Inside a robot joint, one piece has to keep the output bearing and the gear's fixed ring on one axis. Datum: the housing's front face, positive inward.

1. Housing: Ø50 bore from 7.5 mm inward. A clamping nut fills the space outside Ø43.8 down to 4.5.
2. Bearing outer ring: Ø41, from -0.5 to 7.5. The nut pushes it inward with 3.5 kN.
3. Gear ring: face at 27, with a Ø37.99 spigot reaching 1.5 mm forward. Six M3 screws on a 44 mm circle come through it, reaching 4.6 mm past its face.
4. A flexing gear cup of Ø35.5 turns inside, from 10 mm on.
5. An M3 screw through the housing's side, at 13 mm, reaches in to 20.2 mm from the axis. It must stop the piece turning under 19 N m, and its hole serves for greasing.
6. 400 a year.

Bearing and gear ring share an axis best if their seats are bored in one piece. This is a sleeve turned from 7075-T6 bar, whose strength suits the small threads and thin walls.

The outside is Ø49.98 in the Ø50 bore. In front it steps down to a Ø43.6 nose that passes inside the nut and leaves 1.3 mm round the Ø41 bearing seat. The nose starts 0.1 mm behind the bearing's face, so the nut presses the bearing only. The push lands on the shoulder down to Ø38, about 26 MPa.

The Ø38 bore gives the cup 1.25 mm all round and takes the gear ring's spigot. Six blind M3 threads, 5.4 mm deep, sit in the middle of the 6 mm wall.

One radial M3 hole goes right through the wall. The side screw engages 4.8 mm there. If it took the whole 19 N m alone, it would press with 840 / (3 × 4.8) = 58 MPa. With the screw out, grease goes in.

The model, in build123d:

```python
"""Large gear case. The housing's front face, from which the brief measures, lies at z = -44; z runs inward."""

import math
from collections import namedtuple
from build123d import *

SHOULDER_OFFSET = 84.5
EDGE = 0.3  # lead-in and edge break
SLIP = 0.02  # play of a located fit, off the shaft
PITCH = {2: 0.4, 2.5: 0.45, 3: 0.5, 4: 0.7}
STUB_UNDER = 0.4  # the stub is this much thinner than the barrel
TRIM_CORD, TRIM_GROOVE, TRIM_LAND = 1.5, 1.8, 0.5  # the ring round the stub's root, its groove, and from there to the socket's floor
CAP_H = 8
LOCK_Z = -31
ROLLER_W = 8
NUT_LIP = 1.6
NUT_THREAD = 4.5
HUB_NUT_T = 2
GEAR_SCREWS = 6
CAM_HUB_L = 5
CARRIER_T, CARRIER_FLOOR, HEAD_FLOOR = 3.2, 1.8, 1.4  # at the rim, under the bearing and under the screws' heads
END_WINDING = 2.2
BEARING_W = 4
BRAKE_PILOT = 1.5
BRAKE_PLATE = 1
BRAKE_DISC = 1.2
AIR_GAP = 0.1
CHAMBER = 40  # the room for encoders and board
BOARD_T = 1.6
POST_H = 5


class Size:
    """One size of joint. Its z runs along the axis toward the cap, its x along the stub, from where the two cross."""

    def __init__(self, **sizes):
        self.__dict__.update(sizes)
        self.r = self.d / 2
        self.stub_r = self.r - STUB_UNDER / 2
        self.bore = self.d - 5  # gear bore and stub socket
        self.thread = self.d - 3
        self.seal_bore = self.d - 2.3  # squeezes the cap's greased O-ring by 0.15
        self.rear = self.back - CAP_H
        self.floor = self.stub - self.socket_depth
        self.trim_bore, self.trim_x = self.d - 2 * TRIM_CORD, self.floor - TRIM_LAND - TRIM_GROOVE
        self.seam = self.stub - self.step  # where the next link begins
        self.hub_face = self.seam - self.socket_depth
        self.hub_ring = self.ring - self.step
        self.roller_z = self.seam + 2
        self.nut_face = self.roller_z - NUT_LIP
        self.nut_od, self.nut_root = self.d - 1, self.thread - 1.1
        self.seal_id, self.seal_od = self.roller_id + 3, self.roller_id + 10
        self.clamp_z = self.roller_z + ROLLER_W
        self.hub_nut_flats, self.hub_nut_od = 1.2 * self.roller_id, self.roller_id + 7
        self.cup_z = self.clamp_z + HUB_NUT_T
        self.washer_z = self.cup_z + self.boss_t
        self.dowel_z = self.washer_z - 0.1 - self.boss_dowel[1]
        self.spline_z = self.cup_z + self.cup_depth
        self.carrier_z = self.spline_z + self.spline_w
        self.front_bearing = self.carrier_z + CARRIER_FLOOR
        self.stack_z = self.carrier_z + CARRIER_T + 3
        self.stack_end = self.stack_z + self.stack
        self.shaft_tip = self.spline_z - CAM_HUB_L
        self.brake_z = self.stack_end + END_WINDING + 0.5
        self.armature_z = self.brake_z + BRAKE_PLATE + BRAKE_DISC + AIR_GAP
        self.flats_z, self.collar_end = self.brake_z - 0.4, self.armature_z + 0.5
        self.bulkhead = self.brake_z + self.brake_l
        self.slot_floor = self.stack_end - 1.5 if self.motor < CHAMBER else self.bulkhead - BRAKE_PILOT - 0.5
        self.rear_bearing = self.bulkhead + 0.3
        self.deck = self.rear_bearing + 5.5  # rear face of the bulkhead
        self.shaft_thread, self.shaft_end = self.rear_bearing + BEARING_W - EDGE, self.deck + 1.6
        self.tube_z, self.tube_end = self.roller_z + 1, self.shaft_end + 3.2
        self.board_z = self.deck + 6.3
        self.bridge_z = self.board_z + BOARD_T + POST_H
        self.channel = (self.stack_end + 8.5, self.deck - 2.5)
        self.hollow, self.hollow_floor = self.bore - 14, self.r - 0.5


LARGE = Size(name="Large", d=55, front=-44, back=46, stub=38, ring=34, socket_depth=8, step=SHOULDER_OFFSET, vent=11.5, screw=2.5, screw_l=6,
             roller_id=25, roller_od=41, nose=43.6, cup_room=38,
             gear_pd=35.6, cup_depth=17.5, spline_w=6, spline_pcd=44, spline_screw=3,
             boss=23, boss_t=3, boss_bore=11, boss_pcd=17, boss_screw=3, boss_screw_l=10, boss_dowel=(3, 8),
             motor=48, stack=8, air_gap_d=31, slots=18, poles=20, brake_l=9.3)
SPLINE_SCREW_L = 12
Bow = namedtuple("Bow", "r z radius")  # a corner of an outline that is reached by an arc


def polar(r, angle):
    return r * math.cos(math.radians(angle)), r * math.sin(math.radians(angle))


def circle_of(pcd, count, start=0):
    return [polar(pcd / 2, start + k * 360 / count) for k in range(count)]


def half_section(*corners):
    """The face that a round piece is revolved from. A corner is (r, z), (r, z, chamfer) or a Bow."""
    points = []
    for before, corner, after in zip((corners[-1], *corners), corners, (*corners[1:], corners[0])):
        if len(corner) == 2 or isinstance(corner, Bow):
            points.append(corner)
        else:
            at = Vector(corner[:2])
            points += [tuple(at + (Vector(other[:2]) - at).normalized() * corner[2])[:2] for other in (before, after)]
    with BuildSketch(Plane.XZ) as section:
        with BuildLine():
            for a, b in zip(points, points[1:] + points[:1]):
                if isinstance(b, Bow):
                    RadiusArc(a[:2], b[:2], b.radius)
                else:
                    Line(a[:2], b[:2])
        make_face()
    return section.sketch


def on_side(r, z):
    """A place on a housing's +y side, its z pointing outward."""
    return Pos(0, r, z) * Rot(-90, 0, 0)


def tap_drill_depth(d, depth):
    return depth + 2 * PITCH[d]


def blind_thread(d, depth):
    """A tapped blind hole from z = 0 down, with its tap drill's run-on and point."""
    core, floor = (d - PITCH[d]) / 2, -tap_drill_depth(d, depth)
    with BuildPart() as hole:
        revolve(half_section((0, 0.2), (d / 2, 0.2), (d / 2, -depth), (core, -depth), (core, floor), (0, floor - 0.6 * core)), Axis.Z)
    return hole.part


def gear_case_section(j):
    tip, step, outside = j.roller_z + 0.1, j.front + NUT_THREAD + 0.4, (j.bore - SLIP) / 2
    return half_section((j.roller_od / 2, tip, EDGE), (j.nose / 2, tip, EDGE), (j.nose / 2, step), (outside, step, EDGE), (outside, j.spline_z, EDGE),
                        (j.cup_room / 2, j.spline_z, EDGE), (j.cup_room / 2, j.clamp_z), (j.roller_od / 2, j.clamp_z))


def spline_thread_depth(j):
    return SPLINE_SCREW_L - HEAD_FLOOR - j.spline_w + 0.8


j = LARGE

with BuildPart() as case:
    revolve(gear_case_section(j), Axis.Z)
    with Locations(*[(x, y, j.spline_z) for x, y in circle_of(j.spline_pcd, GEAR_SCREWS)]):
        add(blind_thread(j.spline_screw, spline_thread_depth(j)), mode=Mode.SUBTRACT)
    with Locations(on_side(j.bore / 2, LOCK_Z)):  # key and grease hole
        Hole(3 / 2, 8)

result = case.part
```
